- Carries the winding and the magnetic field of a 750 W, two-pole, three-phase motor on 60 Hz. 8,000 a year.
- Rotor: 59.3 mm across and 80 mm long, level with this part at both ends. The air gap should be 0.3 to 0.4 mm.
- Winding: coils are inserted from the bore, the same number for each phase and pole.
- Housing: aluminium, 110 mm bore, heated and shrunk over the part. In service both may warm by 100 K, and aluminium then outgrows steel by about 0.001 mm per kelvin on this diameter.
- A 4 mm pin through the housing wall, 27 mm above the part's lower end, reaches to 51 mm from the axis. It stops the part from turning once the shrink grip is gone.
- Torque to hold: 2.5 N m.

An alternating field drives eddy currents in solid steel, so the core is a stack of 160 sheets, each 0.5 mm thick, in M400-50A. They are stamped and interlocked in the die, which suits 8,000 a year.

The bore is 60 mm, for a gap of 0.35 mm. Three phases and two poles with three slots each make 18 slots. They widen outward, so the teeth between them stay 5.1 mm wide over their length and no part of a tooth saturates first. Openings of 2.4 mm let the wires in from the bore.

Behind the slots 13 mm of steel remains. With two poles, half of each pole's flux turns round there, as much as 9 × 5.1 × 2/π / 2 = 14.6 mm of tooth carries. The ring therefore runs about 12 % denser than the teeth, which I accept.

The outside is ground to 110.1 mm. That 0.1 mm grip is gone at 100 K, so a 5 mm hole, 4 mm deep, receives the pin with room for misalignment.

The part in build123d (millimetres):

```python
"""Stator core."""

from build123d import *

STATOR_D = 110
STATOR_GRIP = 0.1
STATOR_BORE = 60
CORE_Z = 43
CORE_L = 80
SLOTS = 18
LOCK_D, LOCK_DEPTH = 5, 4  # an ISO 8752 pin in this wider hole holds the stator when the housing is hot; it is captive under the terminal board
BOARD_Z = 70


def outline(points):
    """A face through corners (u, v) or (u, v, radius)."""
    with BuildSketch() as face:
        Polygon(*[p[:2] for p in points], align=None)
        for u, v, radius in [p for p in points if len(p) == 3]:
            fillet(face.vertices().sort_by_distance((u, v, 0))[0], radius)
    return face.sketch


def box_plane(y):
    """A plane across the terminal box, y from the axis; its sketch axes are x and z."""
    return Plane.XZ.offset(y)


def stator_slots():
    with BuildSketch() as slots:
        with PolarLocations(0, SLOTS):
            add(outline([(31.2, -2.9), (42, -4.8, 2), (42, 4.8, 2), (31.2, 2.9)]))
    return slots.sketch


with BuildPart() as core:
    with BuildSketch():
        Circle((STATOR_D + STATOR_GRIP) / 2)  # shrunk into the housing
        Circle(STATOR_BORE / 2, mode=Mode.SUBTRACT)
        add(stator_slots(), mode=Mode.SUBTRACT)
        with PolarLocations(STATOR_BORE / 2, SLOTS):
            Rectangle(4, 2.4, mode=Mode.SUBTRACT)
    extrude(amount=CORE_L)
    with Locations(box_plane(STATOR_D / 2)), Locations((0, BOARD_Z - CORE_Z)):
        Hole(LOCK_D / 2, LOCK_DEPTH)

result = core.part
```
